Needed: the housing of a 24 V, 50 W brushed motor, which also carries its magnetic flux. Heights are above the motor's mounting face. The end plate's flange, 54 mm across, ends at 2.5 mm; above it stand a 50.9 mm spigot and a lug 3 mm wide and 1.8 mm high that fixes the angle. The plate offers two M4 threads, opposite each other on a 42.8 mm circle, one of them in line with the lug. The winding reaches 68 mm. The rear bearing, 19 mm across, sits at 70.5 to 76.5 mm and must slide under a wave washer that needs 1 mm behind it. A steel ring, 50.8 mm across, 1.5 mm thick and 44 mm long, is glued inside behind the magnets, which give 0.44 mWb a pole. At most 100 mm of height is free, in a dry room; 200,000 a year.

A closed steel cup that conducts flux is a job for deep drawing, here from 1.5 mm DC01, painted afterwards. Half of each pole's flux returns each way round: 0.22 mWb through 3 mm of ring and can over 44 mm is 1.7 T. The can alone would need twice that, which steel can't carry.

The cup is 54 mm across, flush with the flange, and ends at 82 mm. A ring-shaped recess in its end forms the bearing seat inside that height, and its inner face stays 1.5 mm clear of the winding. The seat is bored to 19.02 mm after drawing, so the bearing slides, and it is deep enough for the wave washer.

Two countersunk holes of 4.4 mm take long M4 bolts. Heads of 7.5 mm, as in DIN 965, end flush; those of ISO 7046, 8.4 mm across, stand up to 0.65 mm proud, for which there is height enough. A notch in the rim, 3.3 mm wide, fits over the lug, so the magnets can go on one way only.

The model, in CadQuery:

```python
"""Motor can."""

import math
import cadquery as cq

REAR_BEARING = (6, 19, 6)
CAN_D, CAN_TOP, CAN_T = 54, 82, 1.5
RECESS_R, RECESS_FLOOR, BOSS_TOP, PIP_R, PIP_SLOPE = 15.5, 71, 79, 4, 65
TIE_R = 21.4
TIE_D = 4
TIE_HEAD = 7.5
DIMPLE_D, DISH_D, DISH_DEPTH = 3.6, 13, 0.35
KEY_W, KEY_H = 3, 1.8  # lug of the end plate in a notch of the can, so that the magnets go on one way only
PLATE_T = 2.5
FLOAT_PLAY = 0.02


def tan(angle):
    return math.tan(math.radians(angle))


def outline(*corners):
    """A closed sketch through corners (u, v) or (u, v, radius)."""
    sketch = cq.Sketch().face(cq.Wire.makePolygon([cq.Vector(*c[:2]) for c in corners], close=True))
    for u, v, radius in (c for c in corners if len(c) == 3):
        sketch = sketch.reset().vertices(cq.selectors.NearestToPointSelector((u, v, 0))).fillet(radius)
    return sketch.reset()


def turned(*corners):
    """The outline (radius, z) revolved about z."""
    return cq.Workplane("XZ").placeSketch(outline(*corners)).revolve(360, (0, 0, 0), (0, 1, 0))


TIE_BOLTS = [(0, TIE_R), (0, -TIE_R)]
CAN_BORE = CAN_D - 2 * CAN_T
PIP_FOOT = (CAN_TOP - BOSS_TOP) / tan(PIP_SLOPE)
TIE_SINK = (TIE_HEAD - TIE_D) / 2 + 0.3


def tie_dish(top):
    """The shallow hollow that the countersink draws into the can's end round a tie bolt."""
    return turned((0, top - DISH_DEPTH), (TIE_HEAD / 2 - 0.5, top - DISH_DEPTH), (DISH_D / 2, top), (DISH_D / 2 + 0.5, top + 1), (0, top + 1))


def can_outside():
    """All that lies within the can's outer face."""
    boss, floor, flat = REAR_BEARING[1] / 2 + CAN_T, CAN_TOP - TIE_SINK, TIE_D / 2 + 1
    body = turned((0, PLATE_T), (CAN_D / 2, PLATE_T), (CAN_D / 2, CAN_TOP, 2.5), (RECESS_R, CAN_TOP, 2.5), (RECESS_R, RECESS_FLOOR, 2), (boss, RECESS_FLOOR, 1.5), (boss, BOSS_TOP, 2),
                  (PIP_R + PIP_FOOT, BOSS_TOP, 0.5), (PIP_R, CAN_TOP, 2), (0, CAN_TOP))
    sink = turned((0, floor), (flat, floor), (flat + 0.1, floor + flat + 0.1 - TIE_D / 2), (TIE_D / 2 + TIE_SINK + 1, CAN_TOP + 1), (0, CAN_TOP + 1))
    dish = tie_dish(CAN_TOP)
    for x, y in TIE_BOLTS:
        body = body.cut(sink.translate((x, y, 0))).cut(dish.translate((x, y, 0)))
    dimple = turned((0, CAN_TOP - 0.3), (DIMPLE_D / 2 - 0.3, CAN_TOP - 0.3), (DIMPLE_D / 2, CAN_TOP), (0, CAN_TOP))
    for x in (TIE_R, -TIE_R):
        body = body.cut(dimple.translate((x, 0, 0)))
    return body


def can_inside(stock=0):
    """The room in the can; stock is left in the bearing seat."""
    t, seat, pip, slant = CAN_T, (REAR_BEARING[1] + FLOAT_PLAY) / 2 - stock, PIP_R - CAN_T * tan(PIP_SLOPE / 2), CAN_T * tan(22.5)
    room = turned((0, PLATE_T), (CAN_BORE / 2, PLATE_T), (CAN_BORE / 2, CAN_TOP - t, 2.5 - t), (RECESS_R + t, CAN_TOP - t, 2.5 - t), (RECESS_R + t, RECESS_FLOOR - t, 2 + t), (seat, RECESS_FLOOR - t, 1.5 + t),
                  (seat, BOSS_TOP - t, 0.3), (pip + PIP_FOOT, BOSS_TOP - t, 0.5 + t), (pip, CAN_TOP - t, 2 - t), (0, CAN_TOP - t))
    sink = turned((0, CAN_TOP - TIE_SINK - t), (TIE_D / 2 + 1 + slant, CAN_TOP - TIE_SINK - t), (TIE_D / 2 + slant + TIE_SINK + t, CAN_TOP), (0, CAN_TOP))
    dish = tie_dish(CAN_TOP - t)
    for x, y in TIE_BOLTS:
        room = room.cut(sink.translate((x, y, 0))).cut(dish.translate((x, y, 0)))
    return room


KEY_NOTCH = (-KEY_W / 2 - 0.15, KEY_W / 2 + 0.15, PLATE_T - 1, PLATE_T + KEY_H + 0.3)

u0, u1, v0, v1 = KEY_NOTCH
notch = (
    cq.Workplane("XZ")
    .center((u0 + u1) / 2, (v0 + v1) / 2)
    .rect(u1 - u0, v1 - v0)
    .extrude(-CAN_D)
    .edges("|Y")
    .fillet(0.5)
)
tie_holes = cq.Workplane("XY", origin=(0, 0, CAN_TOP)).pushPoints(TIE_BOLTS).circle(TIE_D / 2 + 0.2).extrude(-6)

can = can_outside().cut(can_inside()).cut(tie_holes).cut(notch)

result = can
```
